When the wafer dryer dumps its bath, some 28 litres of water with a little alcohol fall through a vertical line to the building's drain. I need the rigid length in the middle of that line.

Take the top face of the lower coupling as datum. That coupling sits in the spill tub, has a 1 1/2 NPT female thread and accepts 20 mm of it. Above, a flexible bellows takes up the error between dryer and tub. Its cuff slips over a plain 48.3 mm end, grips the last 35 mm, and has its stop 274 mm above the datum. The dryer's outlet upstream has a 38 mm bore, and the line shouldn't be narrower.

There is no pressure beyond the water's own head, under 1 m. Solvent vapour may surround the line. Twelve a year.

A straight piece of standard PVDF pipe does this. PVDF bears water and alcohol, and at twelve a year sawing and threading stock pipe needs no tooling.

The length follows from the two ends: 274 mm above the coupling's face and 20 mm inside it make 294 mm. The outside is 48.3 mm, the size both of the 1 1/2 NPT thread and of the bellows' cuff. The upper end stays plain so that the cuff can grip it; only the lowest 20 mm are threaded.

I chose the heavy wall of 5.1 mm because of that thread. At a pitch of 2.2 mm it cuts about 1.8 mm deep, and with the taper some 2.9 mm remain at the pipe's end. The bore is then 48.3 − 2 × 5.1 = 38.1 mm, which matches the 38 mm outlet above, so the pipe doesn't throttle the dump. The water's head hardly loads it.

CAD program (build123d, mm):

```python
"""Dump pipe, upright. Its lower end, which takes the thread, lies on z = 0; the coupling's top face, the brief's datum, is at z = 20."""

from build123d import *

TANK_T = 1.9
TUBE = 38
NPT_ONE_HALF = 48.3
BASE_Z = 100
FLOOR_Z = BASE_Z + TUBE
PORT_L = 60
PORT_THREAD = 20
TUB_FALL = 1 / 50
TANK_Y = 330
DRYER_X = 615
RIM_Z = 972
DRYER_T = 9.5
DRYER_H = 375
DUMP_Z = RIM_Z - DRYER_H - DRYER_T
DUMP_OUT = 95
DUMP_BODY = (200, 140, 55)
DUMP_SOCKET = 8
DUMP_PIPE_WALL = 5.1
DUMP_BELLOWS = 90
TUB_Z = FLOOR_Z + TANK_T
RESERVOIR = (260, 550, 230)
RESERVOIR_Y = 385
RESERVOIR_BACK = RESERVOIR_Y + RESERVOIR[1] / 2
WATER_OUTLET = Pos(DRYER_X + DUMP_OUT, TANK_Y, TUB_Z + TUB_FALL * (RESERVOIR_BACK - TANK_Y))
DUMP_PIPE_TOP, DUMP_PIPE_FOOT = DUMP_Z - DUMP_BODY[2] + DUMP_SOCKET - DUMP_BELLOWS, WATER_OUTLET.position.Z + PORT_L / 2 - PORT_THREAD
DUMP_PIPE_L = DUMP_PIPE_TOP - DUMP_PIPE_FOOT
CUT = Mode.SUBTRACT


def ends(size):
    """A span as its two ends; a plain number is a length about zero."""
    return sorted(size) if isinstance(size, tuple) else (-size / 2, size / 2)


def rounds(d, span, at=((0, 0),), plane=Plane.XY, mode=Mode.ADD):
    """Circles on a plane, extruded over a span of its normal."""
    low, high = ends(span)
    with BuildSketch(plane.offset(low)) as circles:
        with Locations(*at):
            Circle(d / 2)
    extrude(circles.sketch, high - low, mode=mode)


def holes(d, span, at=((0, 0),), plane=Plane.XY):
    rounds(d, span, at, plane, CUT)


d = NPT_ONE_HALF
wall = DUMP_PIPE_WALL
length = DUMP_PIPE_L

with BuildPart() as part:
    rounds(d, (0, length))
    holes(d - 2 * wall, (0, length))

result = part.part
```
